The front of a 2.4 kg robot vacuum rests on one swivelling caster. This part holds its roller and turns in a round well of the chassis.

- Datum: the swivel axis at floor level.
- Well: 23 mm radius at its mouth, 22.8 near its roof, which lies at 33 mm.
- A 4 mm steel stem turns in the roof. Its lower end, at 25.5 mm, must be fixed in this part.
- Roller: 22 mm diameter, 16.6 mm over its hubs, with its axle 6 mm behind the swivel and 11 mm up. It runs on a 3 mm steel pin, 32 mm long and centred.
- Load: up to 24 N, at 0.3 m/s, swivelling endlessly against the ABS roof.
- It meets bevelled door strips 10 mm high, hair and grit.
- 50,000 a year.

The part rubs on the ABS roof with every turn, so it is acetal, which slides dry. It is moulded, open at the top, with side pins for the axle holes.

A round drum of nearly 22 mm radius fills the well to within about 1 mm, which leaves little room for hair and grit. Below 14.5 mm it tapers toward the roller. Its front slopes at about 32 degrees, so a door strip lifts it instead of stopping it.

The roller's pocket is 17.2 mm wide at its mouth and, by its draft, 17.1 mm at the axle, for 0.25 mm of play at each hub. Its roof is 1.7 mm above the roller. Pocket walls of about 1.7 mm carry the pin; at 24 N the pressure is 12 / (3 x 1.7) = 2.4 MPa. The holes are 2.95 mm, a press fit for a 3 mm pin.

A hub of 8 mm diameter grips the stem over 7.4 mm and bears on the roof, close to the axis, where friction has little leverage.

The model, in build123d:

```python
"""Caster fork."""

import math
from build123d import *

DRAFT = 0.6
THIN = 1.8
COVE = 1.0  # the inside corner between two walls: half a wall
ROOT = 0.6  # at the foot of a rib or a boss
CASTER_WELL_R = 23.0
CASTER_ROOF_Z = 33.0
CASTER_TRAIL = 6.0
CASTER_R = 11.0
CASTER_W = 16.0
STEM_Z = 25.5
ACROSS = Plane.XZ  # outlines in x and z; their height runs toward -y


def outline(*corners):
    """A face through corners (x, y) or (x, y, radius)."""
    points = [Vector(c[0], c[1]) for c in corners]
    ends = []
    for k, (corner, point) in enumerate(zip(corners, points)):
        back, on = (points[k - 1] - point).normalized(), (points[(k + 1) % len(points)] - point).normalized()
        r, half = corner[2] if len(corner) > 2 else 0, math.radians(back.get_angle(on)) / 2
        ends.append((point + back * r / math.tan(half), point + (back + on).normalized() * (r / math.sin(half) - r),
                     point + on * r / math.tan(half)) if r else (point,))
    edges = []
    for k, end in enumerate(ends):
        edges += [Edge.make_three_point_arc(*end)] if len(end) == 3 else []
        edges.append(Edge.make_line(end[-1], ends[(k + 1) % len(ends)][0]))
    return upward(Face(Wire(edges)))


def upward(face):
    return face if face.normal_at().Z > 0 else -face


def rect(x0, x1, y0, y1, r=0):
    return outline((x0, y0, r), (x1, y0, r), (x1, y1, r), (x0, y1, r))


def pad(at, w, h, r=0):
    return rect(at[0] - w / 2, at[0] + w / 2, at[1] - h / 2, at[1] + h / 2, r)


def disc(r, at=(0, 0)):
    return Face(Wire.make_circle(r, Plane((at[0], at[1], 0))))


def prism(face, z0, z1, draft=DRAFT, on=Plane.XY):
    """The outline at height z0, carried to z1; with draft it narrows on the way."""
    solid = extrude(upward(face.faces()[0]).moved(Pos(0, 0, z0)), amount=z1 - z0, dir=(0, 0, 1), clean=False, mode=Mode.PRIVATE).solid()
    if draft:
        walls = [f for f in solid.faces() if abs(f.normal_at().Z) < 0.5]
        solid = solid.draft(walls, Plane((0, 0, z0), z_dir=(0, 0, z1 - z0)), draft)
    return solid.moved(on.location)


def peg(at, d, z0, z1, draft=DRAFT, on=Plane.XY):
    """A round pin or hole of diameter d at z0, narrowing toward z1."""
    plane, h = Plane((at[0], at[1], z0), x_dir=(1, 0, 0), z_dir=(0, 0, z1 - z0)), abs(z1 - z0)
    solid = Solid.make_cone(d / 2, d / 2 - h * math.tan(math.radians(draft)), h, plane) if draft else Solid.make_cylinder(d / 2, h, plane)
    return solid.moved(on.location)


def rod(at, d, z0, z1, on=Plane.XY):
    return peg(at, d, z0, z1, 0, on)


def flat_list(shapes):
    return [solid for shape in shapes for solid in (flat_list(shape) if isinstance(shape, (list, tuple)) else shape.solids())]


def join(*shapes):
    """Adds features to the part that is being built."""
    add(flat_list(shapes))


def cut(*shapes):
    add(flat_list(shapes), mode=Mode.SUBTRACT)


def level(edge, z):
    return all(abs((edge @ t).Z - z) < 0.01 for t in (0, 0.5, 1))


def inside_corners(shape, z=None, where=lambda p: True):
    """The sharp inside edges of a shape: those at height z, and whose middles pass a test."""
    normals = {}
    for face in shape.faces():
        for edge in face.edges():
            if (z is None or level(edge, z)) and where(edge @ 0.5):
                normals.setdefault(edge, []).append(face.normal_at(edge @ 0.5))
    sharp = {edge: n[0] - n[1] for edge, n in normals.items() if len(n) == 2 and n[0].get_angle(n[1]) > 30}
    return [edge for edge, step in sharp.items() if shape.is_inside(edge @ 0.5 + step * 0.05)]


def cove(builder, r, z=None, where=lambda p: True):
    """Rounds inside corners of the part that is being built."""
    fillet(inside_corners(builder.part, z, where), r)


def eased(core, z, r=COVE):
    """A pocket with its edges at height z rounded, which leaves round inside corners."""
    core = core.solid()
    return core.fillet(r, [e for e in core.edges() if level(e, z)])


def less(shape, *others):
    return Compound(flat_list([shape.cut(*flat_list(others))]))


def union(*shapes):
    first, *rest = flat_list(shapes)
    return Compound(flat_list([first.fuse(*rest)]))


AXLE_D = 4.0


def caster_cone(inset, low, top):
    """The fork's drum with the fairing that runs down to the roller."""
    r, knee = CASTER_WELL_R - 1 - inset, 14.5 + inset * 0.6
    nose = Solid.make_loft([disc(15 - inset * 1.2, (CASTER_TRAIL, 0)).outer_wire().moved(Pos(0, 0, low)),
                            disc(r - 0.2).outer_wire().moved(Pos(0, 0, knee))],
                           ruled=True)
    return union(nose, peg((0, 0), 2 * r - 0.4, knee, top, -DRAFT))


pocket = lambda grow: pad((CASTER_TRAIL, 0), 2 * CASTER_R + 1.6 + 2 * grow, CASTER_W + 1.2 + 2 * grow, 3 + grow)
top = CASTER_ROOF_Z - 2
with BuildPart() as fork:
    join(caster_cone(0, 6.5, top))
    cut(less(caster_cone(1.7, 8.3, top + 1), prism(pocket(1.7), 5, STEM_Z), prism(rect(CASTER_TRAIL + 8, 40, -30, 30), 5, STEM_Z)))
    join(peg((0, 0), 8, STEM_Z - 0.5, CASTER_ROOF_Z - 0.1))
    cove(fork, ROOT, STEM_Z, lambda p: math.hypot(p.X, p.Y) < 5)
    cut(eased(prism(pocket(0), 6, STEM_Z - THIN), STEM_Z - THIN),
        rod((0, 0), AXLE_D - 0.08, STEM_Z, 40),
        rod((CASTER_TRAIL, CASTER_R), 2.95, -30, 30, ACROSS))

result = fork.part
```
